A cylinder's rod and a separately guided shaft are never quite in line, so this hollow link must pass 6.75 kN of push and 6.19 kN of pull between them and still let them sit at least 0.5 mm out of line. The rod ends in an M22 × 2.5 thread, 30 mm deep, in a face with flats 32 mm apart, and a 0.8 mm tab washer lies on that face; the shaft carries a greased, hardened washer, 23 mm across and 4 mm thick, and from the washer's lower face a 12 mm stud runs 23.2 mm down to its 17 mm head. The link enters a 44 mm recess at full travel, is tightened by spanner through a side window, and is needed 400 times a year.

The bore is 13.5 mm round the 12 mm stud, which gives 0.75 mm each way. A 25 mm recess, 4 mm deep, takes the 23 mm washer with 1 mm to spare, so the stud's shank limits the float. From the recess floor to the lower end is 23 mm, 0.2 mm less than the stud's grip, so the nut stays free to slide.

Push goes through the greased washer at 6,750 / 259 = 26 MPa. The nut, of stainless 304, thus slides on hardened steel and not on the shaft's end. Pull goes from the nut's lower end to the stud's head; inside the chamfered edges that is 6,190 / 55 = about 112 MPa of contact pressure.

The hexagon is 32 mm across flats, like the rod, so tabs can be bent onto both. Its corners are turned to 36 mm, which clears the 44 mm recess. A raised 31 mm face leaves room for the tabs' bends.

Turned and threaded from bar; the hexagon is milled last.

CAD program (build123d, mm):

```python
"""Coupling nut."""

from build123d import *

EDGE = 0.5  # lead-in and edge break of turned pieces
ROD_FLATS = 32
ROD_THREAD = 22
NUT_AF, NUT_H = ROD_FLATS, 9
NUT_SHANK, NUT_BORE, NUT_FACE_D, NUT_FACE_H = 18, 13.5, 31, 0.6  # the raised face leaves room for the tabs' bends
NUT_CORNERS = 36
NUT_RELIEF = (18.4, -4, 4)
THRUST_D = 23
THRUST_T = 4
NUT_RECESS_D, NUT_RECESS_Z = THRUST_D + 2, NUT_H - THRUST_T
NUT_OUT = [(ROD_THREAD, -NUT_SHANK, 1.8), (ROD_THREAD, 0), (NUT_FACE_D, 0), (NUT_FACE_D + 2 * NUT_FACE_H, NUT_FACE_H), (NUT_CORNERS, NUT_FACE_H, EDGE), (NUT_CORNERS, NUT_H, 1.5)]
NUT_IN = [(NUT_BORE, -NUT_SHANK, 0.3), (NUT_BORE, NUT_RECESS_Z, 0.3), (NUT_RECESS_D, NUT_RECESS_Z), (NUT_RECESS_D, NUT_H, EDGE)]
CUT = Mode.SUBTRACT


def half_section(outside, inside=None):
    """The (r, z) corners of a turned piece from its (diameter, z, chamfer) lists, both from bottom to top."""
    inside = inside or [(0, outside[0][1]), (0, outside[-1][1])]
    ring = [(Vector(c[0] / 2, c[1]), c[2] if len(c) > 2 else 0) for c in outside + inside[::-1]]
    corners = []
    for k, (here, size) in enumerate(ring):
        near = (ring[k - 1][0], ring[(k + 1) % len(ring)][0])
        corners += [here + (other - here).normalized() * size for other in near] if size else [here]
    return [(p.X, p.Y) for p in corners]


def section(outside, inside=None):
    with BuildSketch(Plane.XZ) as half:
        Polygon(*half_section(outside, inside), align=None)
    return half.sketch


def groove(root, z, width, to):
    """The section of a groove from its root diameter out, or in, to another diameter."""
    low, high = sorted((root, to))
    return section([(high, z), (high, z + width)], [(low, z), (low, z + width)])


with BuildPart() as nut:
    revolve(section(NUT_OUT, NUT_IN), Axis.Z)
    revolve(groove(*NUT_RELIEF, NUT_CORNERS), Axis.Z, mode=CUT)
    with BuildSketch():
        RegularPolygon(NUT_AF / 2, 6, major_radius=False, rotation=30)
    extrude(amount=NUT_SHANK, both=True, mode=Mode.INTERSECT)

result = nut.part
```
